The arm links a robot's shoulder axis J2 to its elbow axis J3, 775 mm above, on one side only. Levels run outward from the robot's mid-plane, heights from J2, in mm.

- J2 output: level 80, pilot 160, twelve M10 on 124, in fours 20° apart; 10 pin.
- J3 output: level 73, pilot 118, nine M8 on 86, in threes 25° apart; 8 pin.
- Both, 90° upward: groups about 90°, 210°, 330°, pin at 270°.
- The shoulder's 238 boss ends at level 60.
- Turret stops, out to level 86, need faces 14 and 44 behind the centre line, at heights 128 to 152.
- Stop block: level 58, M6 at height 658, 8 forward, and 662, 34 back.
- Two cable clamps: level 189, heights 290 and 334, M6 52 apart.
- Earth lead: M5 at level 185, height 392.
- Zero marks on turret and elbow: straight back from J2 and J3, for the arm's own to line up with.

Peak torque is 3,000 N m at J2 and 1,020 N m at J3. Stiffness matters most. 400 a year.

Stiffness decides the material: ductile iron is 2.4 times as stiff as aluminium in the same section. A closed box resists both bending and the twist of a one-sided arm, so this is a cored sand casting.

Mid-length the box is 166 mm wide and 84 mm thick, with 10 mm walls. That gives I = (84 x 166³ - 64 x 146³)/12 = 15 million mm⁴.

Round hubs of 238 and 178 mm carry the reducers. Their outer sides are open, 172 and 124 mm wide. The output screws go in there, and the core is held there in the mould. The floors lie at level 106, and shallow counterbores leave 24 mm of iron under the heads at J2. Twelve M10 at 45 kN hold 12 x 45,000 x 0.15 x 0.062 = 5,000 N m by friction, above the 3,000 N m peak.

Stop lugs and clamp pads are cast on. The pads for block and clamps are milled.

One more small pad is cast on, 68 to 85 forward at heights 124 to 146, and it ends at level 90. With J2 about 136° forward it passes the front turret stop, which reaches level 86, so 4 mm stay free. A pad out to level 87 would leave 1 mm, which is too little between two rough castings.

The model, in CadQuery:

```python
"""Lower arm. The origin is on J2 in the robot's mid-plane; z runs up to J3, y backward and x inward, so level 80 is x = -80."""

import math
import cadquery as cq

ARM_LENGTH = 775
DRAFT = 1.5  # degrees
LEAD = 0.5  # lead-in chamfer
MARK_WIDE = 4  # a zero mark takes a gauge of this width


def polar(r, angle, centre=(0, 0)):
    return centre[0] + r * math.cos(math.radians(angle)), centre[1] + r * math.sin(math.radians(angle))


def groups(d, count, step, start=90, centre=(0, 0)):
    """Three groups of holes on one circle, between the cranks of a cycloidal reducer."""
    return [polar(d / 2, start + 120 * g + step * (k - (count - 1) / 2), centre) for g in range(3) for k in range(count)]


def outline(workplane, corners):
    """A closed wire of lines and arcs on the workplane, through corners (a, b) or (a, b, radius)."""
    tips = [cq.Vector(c[0], c[1], 0) for c in corners]
    bends = []
    for k, tip in enumerate(tips):
        back, on = (tips[k - 1] - tip).normalized(), (tips[(k + 1) % len(tips)] - tip).normalized()
        radius = corners[k][2] if len(corners[k]) > 2 else 0
        half = back.getAngle(on) / 2
        run = radius / math.tan(half)
        mid = tip + (back + on).normalized() * (radius / math.sin(half) - radius) if radius else None
        bends.append((tip + back * run, mid, tip + on * run))
    wire = workplane.moveTo(bends[0][0].x, bends[0][0].y)
    for (_, mid, end), (following, _, _) in zip(bends, bends[1:] + bends[:1]):
        if mid is not None:
            wire = wire.threePointArc((mid.x, mid.y), (end.x, end.y))
        if (following - end).Length > 1e-4:
            wire = wire.lineTo(following.x, following.y)
    return wire.close()


def oblong(a0, a1, b0, b1, r=0):
    return [(a0, b0, r), (a1, b0, r), (a1, b1, r), (a0, b1, r)]


def drafted(corners, parting, end):
    """A prism along x that is widest at the parting and leans in toward its end."""
    return outline(cq.Workplane("YZ", origin=(parting, 0, 0)), corners).extrude(end - parting, taper=DRAFT)


def lathed(profile, at=(0, 0)):
    """A body of revolution along x; profile: (radius, level) or (radius, level, corner radius) all round its half section."""
    plane = cq.Plane(origin=(0, *at), xDir=(0, 1, 0), normal=(0, 0, -1))
    return outline(cq.Workplane(plane), profile).revolve(360, (0, 0, 0), (0, 1, 0))


def boss(d, parting, *ends, at=(0, 0)):
    """A drafted round boss, d across at the parting; ends: (level, radius of the rim)."""
    lean = math.tan(math.radians(DRAFT))
    rim = [(d / 2, parting, 0), *((d / 2 - abs(end - parting) * lean, end, edge) for end, edge in ends)]
    rim.sort(key=lambda p: p[1])
    return lathed([(0, rim[0][1]), *rim, (0, rim[-1][1])], at)


def pilot(d, level, floor, at=(0, 0)):
    """A round, flat-bottomed bore with a lead-in chamfer."""
    r = d / 2
    return lathed([(0, floor), (r, floor), (r, level - LEAD), (r + LEAD, level), (r + LEAD, level + 1), (0, level + 1)], at)


def notch(level, radii, depth, centre=(0, 0)):
    """A zero mark: a radial slot in a face. At the zero of an axis it stands in line with the one on the next link."""
    return (
        cq.Workplane("YZ", origin=(level, 0, 0))
        .center(centre[0] + sum(radii) / 2, centre[1])
        .slot2D(radii[1] - radii[0] + MARK_WIDE, MARK_WIDE)
        .extrude(-depth)
    )


def drilled(level, at, d, depth, drill, deep):
    """A blind hole, d wide to depth, over a drill that goes deep at its full diameter."""
    tip = deep + drill / 2 * math.tan(math.radians(20))
    return lathed([(0, level - tip), (drill / 2, level - deep), (drill / 2, level - depth),
                   (d / 2, level - depth), (d / 2, level + 0.5), (0, level + 0.5)], at)


def round_holes(level, points, d, depth):
    """Plain round holes from level along x."""
    return cq.Workplane("YZ", origin=(level, 0, 0)).pushPoints(points).circle(d / 2).extrude(depth)


SHOULDER_D = 238
J2_OUTPUT, J2_OUTPUT_CIRCLE, J2_DOWEL = 160, 124, 10
J3_OUTPUT, J3_OUTPUT_CIRCLE, J3_DOWEL = 118, 86, 8
J2_OUT_X = -80
J2_LUG = oblong(14, 44, 128, 152, 5)
ARM_PARTING, ARM_WALL, ARM_HUB_BACK = -140, 10, -158
J2_HUB_X, J3_HUB_X, J3_OUT_X = -71, -66, -73
ELBOW_D, J3_AT = 178, (0, ARM_LENGTH)
ARM_ROWS = [(0, 100, -84, -154), (90, 95, -91, -170), (190, 88, -100, -182), (320, 84, -102, -186), (480, 83, -102, -186),
            (600, 82, -102, -186), (665, 81, -100, -182), (720, 80, -89, -170), (775, 77, -78, -154)]  # z, half width, inner x, outer x
ARM_CORE_ROWS = [(60, 66, -102, -162), (140, 78, -101, -174), (320, 84, -102, -186), (480, 83, -102, -186), (600, 80, -102, -185), (680, 64, -101, -176), (740, 48, -102, -164)]
ARM_POCKET_FLOOR, ARM_POCKETS = -106, ((172, (0, 0)), (124, J3_AT))
ARM_CLAMPS, CLAMP_PAD_X = (290, 334), -189  # the sleeve round the cables hangs free above and below the pair, for the whole ranges of J2 and J3
ARM_LUG, ARM_LUG_X = [(-24, 640, 6), (52, 648, 6), (52, 680, 6), (-24, 672, 6)], -58
STOP_HOLES = [(-8, 658), (34, 662)]
ARM_EARTH_X, ARM_EARTH_AT = -185, (0, 392)
ARM_PAD, ARM_BLANKS = oblong(-85, -68, 124, 146, 3), [(26, 537), (60, 528), (-50, 182), (-29, 220)]


def arm_beam(rows, wall=0):
    sections = []
    for z, half, inner, outer in rows:
        half, inner, outer, r = half - wall, inner - wall, outer + wall, 15 - 0.8 * wall
        side = [(inner, half - 2.5, r), (ARM_PARTING, half), (outer, half - 2.5, min(r, 0.7 * (ARM_PARTING - outer)))]
        corners = side + [(c[0], -c[1], *c[2:]) for c in side[::-1]]
        sections.append(outline(cq.Workplane("XY", origin=(0, 0, z)), corners).val())
    return cq.Workplane(obj=cq.Solid.makeLoft(sections))


# outside
part = (
    arm_beam(ARM_ROWS)
    .union(boss(SHOULDER_D, ARM_PARTING, (J2_HUB_X, 0), (ARM_HUB_BACK, 2.5)))
    .union(boss(ELBOW_D, ARM_PARTING, (J3_HUB_X, 0), (ARM_HUB_BACK, 2.5), at=J3_AT))
    .union(drafted(ARM_LUG, -108, ARM_LUG_X))
    .union(drafted(J2_LUG, -104, J2_HUB_X - 2))
    .union(drafted(ARM_PAD, -108, -90))  # the pad passes the front turret stop, 4 clear of it
)
for p in ARM_BLANKS[:2]:
    part = part.union(boss(18, -108, (-101, 0), at=p))
for z in ARM_CLAMPS:
    part = part.union(drafted(oblong(-40, 40, z - 18, z + 18, 9), -168, CLAMP_PAD_X))

# room inside
room = arm_beam(ARM_CORE_ROWS, ARM_WALL)
for d, at in ARM_POCKETS:
    room = room.union(boss(d, ARM_PARTING, (ARM_POCKET_FLOOR, 6), (-225, 6), at=at))
part = part.cut(room)

# J2 and J3 pilots, dowels and zero marks
part = (
    part.cut(pilot(J2_OUTPUT, J2_HUB_X, J2_OUT_X))
    .cut(pilot(J3_OUTPUT, J3_HUB_X, J3_OUT_X, J3_AT))
    .cut(drilled(J2_OUT_X, polar(J2_OUTPUT_CIRCLE / 2, 270), J2_DOWEL, J2_DOWEL - 0.5, J2_DOWEL - 0.2, J2_DOWEL + 0.5))
    .cut(drilled(J3_OUT_X, polar(J3_OUTPUT_CIRCLE / 2, 270, J3_AT), J3_DOWEL, J3_DOWEL - 0.5, J3_DOWEL - 0.2, J3_DOWEL + 0.5))
    .cut(notch(J2_HUB_X, (112, 122), 5))
    .cut(notch(J3_HUB_X, (82, 92), 5, J3_AT))
)

# J2 and J3 output screws, with their counterbores
j2_bolts = groups(J2_OUTPUT_CIRCLE, 4, 20)
j3_bolts = groups(J3_OUTPUT_CIRCLE, 3, 25, centre=J3_AT)
part = (
    part.cut(round_holes(ARM_POCKET_FLOOR, j2_bolts, 11, J2_HUB_X - ARM_POCKET_FLOOR))
    .cut(round_holes(ARM_POCKET_FLOOR, j2_bolts, 18, 2))
    .cut(round_holes(ARM_POCKET_FLOOR, j3_bolts, 9, J3_HUB_X - ARM_POCKET_FLOOR))
    .cut(round_holes(ARM_POCKET_FLOOR, j3_bolts, 15, 3))
)

# stop block screws
for p in STOP_HOLES:
    part = part.cut(drilled(ARM_LUG_X, p, 6, 13, 5, 15.5))

# earth pad and screw, clamp screws
part = (
    part.cut(round_holes(ARM_EARTH_X, [ARM_EARTH_AT], 40, -3.5))
    .cut(round_holes(ARM_EARTH_X, [ARM_EARTH_AT], 5, ARM_WALL + 0.5))
    .cut(round_holes(CLAMP_PAD_X, [(y, z) for z in ARM_CLAMPS for y in (-26, 26)], 6, 26.5))
)

# spare threads, and the fixture holes opposite them
part = (
    part.cut(round_holes(-97.5, ARM_BLANKS[2:], 8, -19))
    .cut(round_holes(-99, ARM_BLANKS[:2], 8, -19))
    .cut(round_holes(-189, ARM_BLANKS, 8, 25))
)

result = part
```
